Inside a column, a slider rides on two guide blocks; outside, a carriage carries the load. This plate joins them through a slot in each side of the column.

Datum: y = 0 at the column's middle, z = 0 at the slider's underside.
- The slots are 7 mm wide. The column and its cap reach to y = ±65.
- The slider is 46 mm high and stops against the cap.
- Slider threads: M5 at y = ±36, z = 8 and 38. Screws for the blocks, M4, pass through at y = ±23 and ±49, z = 8.5 and 34.5.
- The carriage is 160 wide and 90 high from z = 0, with M5 threads at y = ±73, z = 9, 40 and 71.
- It moves 500 mm up and down and carries about 115 N, with moments of 33 N m sideways and 21 N m forward.

Dusty workshop; 200 a year.

The 7 mm slots set the thickness: 6 mm leaves 0.5 mm on each side. Inside the column the plate is 45.5 mm high, just under the slider, so the slider meets the cap first. Outside, two ears 14 mm wide rise to the carriage's full 90 mm and pass the column and cap with 1 mm of room. The carriage is thus held over a height of 62 mm between its outer screws.

The forward moment twists the plate where it leaves the column. Each side takes 10.5 N m on a section of 45.5 x 6, about 21 MPa, which is little for 6061-T6.

A flat outline like this is laser-cut. The holes are drilled in a jig, because they must match threads in slider, blocks and carriage. Four ear holes are countersunk on the slider's side. The plate is then anodised.

The part in CadQuery (millimetres):

```python
"""Wing plate. Lies on XY: x here is the brief's y, and y its z. The face that meets the slider is at z = 0."""

import cadquery as cq

CLEAR = {3: 3.4, 4: 4.5, 5: 5.5, 6: 6.6, 8: 9}
SINK = {3: 6.8, 4: 9.1, 5: 11.3, 6: 13.5}  # for ISO 10642 heads
COLUMN_L = 130
COLUMN_H = 551
SIDE_Y = COLUMN_L / 2
LIFT_RAIL_Y = 36
LIFT_BLOCK_HOLES = 26
FOOT_BUFFER_H = 5
STROKE = 500
SLIDER_H = COLUMN_H - FOOT_BUFFER_H - STROKE
LIFT_BLOCK_Z = 21.5
WING_T = 6
EAR_Y = SIDE_Y + 1
WING_BOLTS = [(s * LIFT_RAIL_Y, z) for s in (-1, 1) for z in (8, SLIDER_H - 8)]
BLOCK_BOLTS = [(s * LIFT_RAIL_Y + k * LIFT_BLOCK_HOLES / 2, LIFT_BLOCK_Z + j * LIFT_BLOCK_HOLES / 2) for s in (-1, 1) for k in (-1, 1) for j in (-1, 1)]
CARRIAGE_L, CARRIAGE_H = 160, 90
EAR_BOLT_Y, EAR_BOLT_Z, POINTER_Z = 73, (9, 71), 40
SIDES = (-1, 1)


def mirrored(half):
    """A closed outline from its half, mirrored in the first coordinate."""
    return [*half, *[(-u, v) for u, v in reversed(half) if u]]


half = [(CARRIAGE_L / 2, 0), (CARRIAGE_L / 2, CARRIAGE_H), (EAR_Y, CARRIAGE_H), (EAR_Y, SLIDER_H - 0.5)]

wing = (
    cq.Workplane("XY")
    .polyline(mirrored(half))
    .close()
    .extrude(WING_T)
    .edges("|Z")
    .fillet(1)
    .faces(">Z")
    .workplane(origin=(0, 0, 0))
    .pushPoints(BLOCK_BOLTS)
    .hole(CLEAR[4])
    .pushPoints(WING_BOLTS + [(s * EAR_BOLT_Y, POINTER_Z) for s in SIDES])
    .hole(CLEAR[5])
)

# The ear bolts are sunk from the slider's face; on "YX" the coordinates swap.
wing = (
    wing.copyWorkplane(cq.Workplane("YX"))
    .pushPoints([(z, s * EAR_BOLT_Y) for s in SIDES for z in EAR_BOLT_Z])
    .cskHole(CLEAR[5], SINK[5], 90)
)

result = wing
```
